The rear axle rib of a transport robot is an 8 mm steel plate on edge, with a notch open at the top so that a gearbox can be lowered in. Once the gearbox is in, this part must close the notch, so that the rib works as one beam.

- The notch is 84 wide, centred on the robot.
- The rib's upper edge is 125 above the chassis floor and level out to 123 either side of the centre.
- The gearbox fills the notch up to 91 above the floor.
- Under full load the notch's two sides are pressed toward each other with up to 4.0 kN at this height.
- The rear face of the rib is free.
- It must come off with hand tools to take the gearbox out.
- One for each robot, 400 a year; dry indoor use.

A flat bar across the notch carries the 4.0 kN directly. I cut it from 8 mm S235, 216 × 32, and zinc plate it. Laid flush with the rib's upper edge, its lower edge is at 93, 2 clear of the gearbox.

Screws in clearance holes must hold by friction, or the notch would close by the play before the strap worked. Three M8 a side, at 56, 76 and 96 from the centre, do that: with some 16 kN of preload each and a friction of 0.15 they hold 7 kN. The holes are 9 mm, and threads in the rib save nuts behind it.

At a hole, 23 × 8 of section remains, so the mean stress is 4,000 / 184 = 22 MPa. The strap lies behind the rib, with its middle plane 8 from the rib's, so the load also bends it: by at most 4,000 × 8 = 32,000 N·mm, which on 23 × 8² / 6 = 245 mm³ is 130 MPa. Together that is 152 MPa, below the 235 MPa at which S235 yields. The free length between the inner screws is 112, too short for an 8 mm bar to buckle at this load.

CAD program (build123d, mm):

```python
"""Rib strap. The origin is the middle of the face on the rib, 109 above the chassis floor; y is up and z points to the rear."""

from build123d import *

RIB_T = 8
STRAP, STRAP_HOLE_XS = (216, 32), (56, 76, 96)  # it closes the notch over the lift's gearbox
CLEAR = {3: 3.4, 4: 4.5, 5: 5.5, 6: 6.6, 8: 9, 10: 11}
SIDES = (1, -1)
CUT = Mode.SUBTRACT
STRAP_HOLES = [(s * x, 0) for x in STRAP_HOLE_XS for s in SIDES]


def holes(d, points):
    """Round holes in the sketch at hand."""
    with Locations(*points):
        Circle(d / 2, mode=CUT)


with BuildPart() as strap:
    with BuildSketch():
        RectangleRounded(*STRAP, 5)
        holes(CLEAR[8], STRAP_HOLES)
    extrude(amount=RIB_T)

result = strap.part
```
